In an isolated power module, this plate carries up to 306 W from each of two chips through its 85 °C underside into a greased sink, and anchors the clamps that hold the chips down; the rest of the heat path uses 30 K of the 45 K available. From the centre of its top face, with y lengthwise, 32 mm ceramic discs at y = ±17.5 each press with 8,500 N over a 27 mm circle, balanced by four M4 screws per disc at x = ±13, y = ±4.5 and ±30.5, reaching 5.3 mm down; the housing has M3 screws at ±(19.3, 0) and ±(19.3, 29), reaching 5.5 mm, and 4 mm pegs at ±(19.3, −29), reaching 2.5 mm, while M5 sink screws pass at x = ±19, y = ±40. Make 20,000 a year, at most 55 mm wide and 390 g, for a cabinet with occasional condensation.

Heat and clamp force share this plate, so it must conduct well and stay stiff. Through 7 mm of copper, 306 W over 573 mm² drops about 10 K; aluminium would drop about twice that and bow more.

The clamps bow the plate toward the sink. At 5 mm thick it would bow (7/5)³ = 2.7 times as much; at 10 mm it would weigh about 387 g, almost the whole allowance. At 7 mm it weighs about 271 g, and the M4 tips stop 1.7 mm above the sink face.

That 1.7 mm is too short for a drill point and a tap's lead, so the M4 threads run right through, as do the M3. Each M4 pulls 2,125 N, about 64 MPa in thread shear over half the cylinder: 2,125/(π × 4 × 5.3/2). The peg holes are blind, 4.2 mm across and 3 mm deep.

Drawn bar is sawn and milled to 50 × 92 mm, which leaves about 2 mm of copper outside the countersunk 6.6 mm sink-screw holes. Nickel plating protects it from condensation.

The model, in OpenSCAD:

```openscad
// Base plate. The origin is at the centre of the underside, so the top face, which the brief measures from, is at z = 7.

$fn = 96;

BASE_W = 50;
BASE_L = 92;
BASE_T = 7;
BASE_CORNER = 0.6;
BASE_EDGE = 0.3;
FIX_X = 38;
FIX_Y = 80;
FIX_D = 6.6;
FIX_SINK = 7.6;
PEG_HOLE = 4.2;
PEG_DEPTH = 3;
STACK_Y = 17.5;
HOLD_X = 19.3;
HOLD_Y = 29;
HOLD_D = 3;
CLAMP_PITCH = 26;
SCREW_D = 4;
THYRISTOR = [0, -STACK_Y];
DIODE = [0, STACK_Y];
STACKS = [THYRISTOR, DIODE];
SCREWS = [for (stack = STACKS, x = [-1, 1], y = [-1, 1]) stack + [x, y] * CLAMP_PITCH / 2];
HOLDS = [for (side = [-1, 1], y = [0, HOLD_Y]) [side * HOLD_X, side * y]];
PEGS = [for (side = [-1, 1]) [side * HOLD_X, -side * HOLD_Y]];

eps = 0.01;

module outline() {
    x = BASE_W / 2;
    y = BASE_L / 2;
    c = BASE_CORNER;
    polygon([
        [x, y - c], [x - c, y], [c - x, y], [-x, y - c],
        [-x, c - y], [c - x, -y], [x - c, -y], [x, c - y]
    ]);
}

module plate() {
    hull() {
        linear_extrude(BASE_T)
            offset(delta = -BASE_EDGE)
                outline();
        translate([0, 0, BASE_EDGE])
            linear_extrude(BASE_T - 2 * BASE_EDGE)
                outline();
    }
}

module through_hole(d) {
    translate([0, 0, -eps])
        cylinder(d = d, h = BASE_T + 2 * eps);
}

// 90 degree countersink, open at the top face
module countersunk_hole() {
    r = FIX_D / 2;
    sink_r = FIX_SINK / 2;
    rotate_extrude()
        polygon([
            [0, -eps],
            [r, -eps],
            [r, BASE_T - (sink_r - r)],
            [sink_r + eps, BASE_T + eps],
            [0, BASE_T + eps]
        ]);
}

difference() {
    plate();

    for (x = [-1, 1], y = [-1, 1])
        translate([x * FIX_X / 2, y * FIX_Y / 2])
            countersunk_hole();

    // M4 and M3 tapped right through, and blind holes for the housing's pegs
    for (p = SCREWS)
        translate(p)
            through_hole(SCREW_D);
    for (p = HOLDS)
        translate(p)
            through_hole(HOLD_D);
    for (p = PEGS)
        translate([p.x, p.y, BASE_T - PEG_DEPTH])
            cylinder(d = PEG_HOLE, h = PEG_DEPTH + eps);
}
```
